- Closes one saddle of a battery-plug holder round a drone's landing leg, so that the leg needs no holes.
- Datum: the leg's axis is z; the holder is on the +x side.
- Leg: anodised tube, 20 mm outside.
- Holder: its saddle ends on a flat face at x = 0.5, 36.65 mm long in y and 7.65 mm wide in z. It has 3.2 mm holes along x at y = ±14.5.
- Screws: 2.9 mm tapping screws, 22 mm long, with their heads seated at x = 13.5.
- Load: a hand pulls the plug with 100 N along y, 23 mm from the leg's axis. Two straps share the resulting twist.
- Battery swaps many times a day, in rain and spray.
- 6,000 a year.

Pulling the plug twists the holder with 100 N x 23 mm = 2.3 N m, so one strap must resist 1.15 N m by friction. At a 10 mm radius, with friction of 0.2 on both sides of the leg, that takes 1.15 / (0.01 x 0.4) = 290 N, or 145 N per screw.

The strap is a half ring, 3 mm thick, with an ear at each side. Its joint face lies at x = -0.5, which leaves 1 mm to the holder. The screws therefore squeeze the leg before the faces can meet. The ears reach x = -9 and have 2.4 mm holes, which the tapping screws enter by 8 mm; no nuts can be lost in the field.

Its joint face, 37 x 8 mm, matches the saddle's to within 0.2 mm all round. PA6-GF30 is stiff enough to keep the grip and does not corrode. With the joint face as parting plane, the mould needs no slides.

CAD program (build123d, mm):

```python
"""Back strap. Closes a saddle of the plug holder round the leg."""

from math import radians, tan
from build123d import *

DRAFT = 0.6  # least draft of the mouldings, degrees
LEG_D = 20
HOLDER_L = 36
HOLDER_WALL = 3
HOLDER_EAR_W = 9
HOLDER_SCREW_Y = 14.5
STRAP_GAP, STRAP_EAR = 1, 9
UP = (Align.CENTER, Align.CENTER, Align.MIN)


def slope(angle):
    return tan(radians(angle))


def post(d, height, draft=DRAFT, mode=Mode.ADD):
    """A round boss or hole that narrows with height; a negative draft widens it."""
    Cone(d / 2, d / 2 - height * slope(draft), height, align=UP, mode=mode)


with BuildPart() as strap:
    with BuildSketch(Plane.YZ.offset(-STRAP_GAP / 2)):
        RectangleRounded(HOLDER_L + 1, HOLDER_EAR_W - 1, 3)
    extrude(amount=-LEG_D / 2 - HOLDER_WALL, taper=1)
    with BuildSketch():
        Circle(LEG_D / 2 + HOLDER_WALL)
        Rectangle(2 * STRAP_EAR, 2 * HOLDER_L)
        Circle(LEG_D / 2, mode=Mode.SUBTRACT)
    extrude(amount=HOLDER_EAR_W, both=True, mode=Mode.INTERSECT)
    with Locations(*[Pos(0, y) * Rot(0, -90, 0) for y in (HOLDER_SCREW_Y, -HOLDER_SCREW_Y)]):
        post(2.4, STRAP_EAR, mode=Mode.SUBTRACT)

result = strap.part
```
